Enamelled copper wire of 0.05 to 1.0 mm must be turned by 30 degrees just before the nozzle of a coil winder's guide arm, without scraping its enamel, at a pull of up to 30 N and, with fine wire, at up to 9.4 m/s. The pulley for this runs on a 6800 ball bearing (10 × 19 × 5 mm) whose inner ring is held between shoulders of 12.5 mm diameter. From the bearing's centre, the nozzle's 1.5 mm bore lies in the mid-plane with its axis 12 mm to the side, and the nozzle begins 19.5 mm ahead. Plan for 500 a year.

The wire should leave the pulley in line with the nozzle. The groove's root is 23 mm in diameter, so a 1 mm wire runs with its centre 11.5 + 0.5 = 12 mm from the axis, exactly on the nozzle's. The thinnest runs at 11.5 mm, still inside the 1.5 mm bore.

The groove is a 60 degree V with a root radius of 0.5 mm. It seats the thickest wire and draws fine wire to the middle. The rim is 29 mm across and 8 mm wide.

I turn it from acetal, which is smooth against enamel and light enough to follow the wire's changes of speed. The load is small: 2 × 30 × sin 15° = 15.5 N.

Acetal also gives enough to hold the bearing without a clip. The bearing snaps past an 18.4 mm lip into an 18.92 mm seat, where it is a light press fit against a shoulder with a 17 mm bore.

CAD program (CadQuery, mm):

```python
"""Guide pulley."""

from math import cos, radians, sin, tan
import cadquery as cq


def polar(r, angle, about=(0, 0)):
    return about[0] + r * cos(radians(angle)), about[1] + r * sin(radians(angle))


B6800 = (10, 19, 5)
LEAD_IN = 0.5
WIRE_OFFSET = 12
SHEAVE = (29, 8)
SHEAVE_ROOT = 2 * WIRE_OFFSET - 1
SHEAVE_R = 0.5
SHEAVE_BORE, SHEAVE_LIP = 17, B6800[1] - 0.6  # its bearing snaps in behind the lip

w, apex = SHEAVE[1], (SHEAVE_ROOT / 2 - SHEAVE_R, 0)
flank = SHEAVE_R / tan(radians(30))  # from the apex to where the root radius starts

groove = (
    cq.Workplane("XZ")
    .moveTo(*polar(6, -30, apex))
    .lineTo(*polar(flank, -30, apex))
    .threePointArc((SHEAVE_ROOT / 2, 0), polar(flank, 30, apex))
    .lineTo(*polar(6, 30, apex))
    .close()
    .revolve(360, (0, 0, 0), (0, 1, 0))
)

housing_seat = (  # housing seat 6800
    cq.Workplane("XY", origin=(0, 0, -B6800[2] / 2))
    .circle((B6800[1] - 0.08) / 2)
    .extrude(B6800[2])
)

pulley = (
    cq.Workplane("XY", origin=(0, 0, -w / 2))
    .circle(SHEAVE[0] / 2)
    .circle(SHEAVE_BORE / 2)
    .extrude(w)
    .cut(groove)
    .faces("<Z")
    .workplane(origin=(0, 0, -w / 2))
    .cskHole(SHEAVE_LIP, SHEAVE_LIP + 2 * LEAD_IN, 90, depth=w / 2)
    .cut(housing_seat)
)

result = pulley
```
